The large rear door of a granulator's switchgear cabinet is a 1.9 mm stainless sheet, 840 × 990 mm, that must stay flat enough to keep its sponge seal squeezed by 0.8 mm all round for IP54. Two upright stiffeners per door, 60 a year, lie on its inner face between an upper and a lower rail of 20 mm square tube, whose facing sides are 790 mm apart; the one near the hinges also carries a welded M6 earth stud with a 12 mm washer on its inward face, 15 mm below its upper end. The seal pushes back with 0.1 N per millimetre of the door's edge.

Bowing is the thing to limit, since the seal has only 0.8 mm of squeeze to lose. Take the tube alone, held only at its ends, under 0.1 N/mm: 5 × 0.1 × 790⁴ / (384 × 193,000 × 7,250) = 0.36 mm. That leaves more than half the squeeze. A 15 × 15 × 1.5 mm tube would bow over 1 mm under the same load, more than the whole squeeze.

So the stile is 20 × 20 × 2 mm square tube, the same width as the rails, and its ends butt flush against them. It is 304, to weld to the stainless door, and is sawn square to 790 mm.

A closed tube also gives flat faces where they are needed. One lies on the sheet for welding. The opposite one, with 3 mm corners, has a 14 mm flat, wide enough for the earth stud's 12 mm washer.

The part in CadQuery (millimetres):

```python
"""Door stile."""

import cadquery as cq

RIB = 20
RIB_WALL = 2
RIB_R = 3
DOOR_STILE_L = 790


def rounded_bar(length, size, r):
    return cq.Workplane("XY").rect(size, size).extrude(length).edges("|Z").fillet(r)


def square_tube(length, size, wall, r):
    bore = rounded_bar(length, size - 2 * wall, r - wall)
    return rounded_bar(length, size, r).cut(bore)


result = square_tube(DOOR_STILE_L, RIB, RIB_WALL, RIB_R)
```
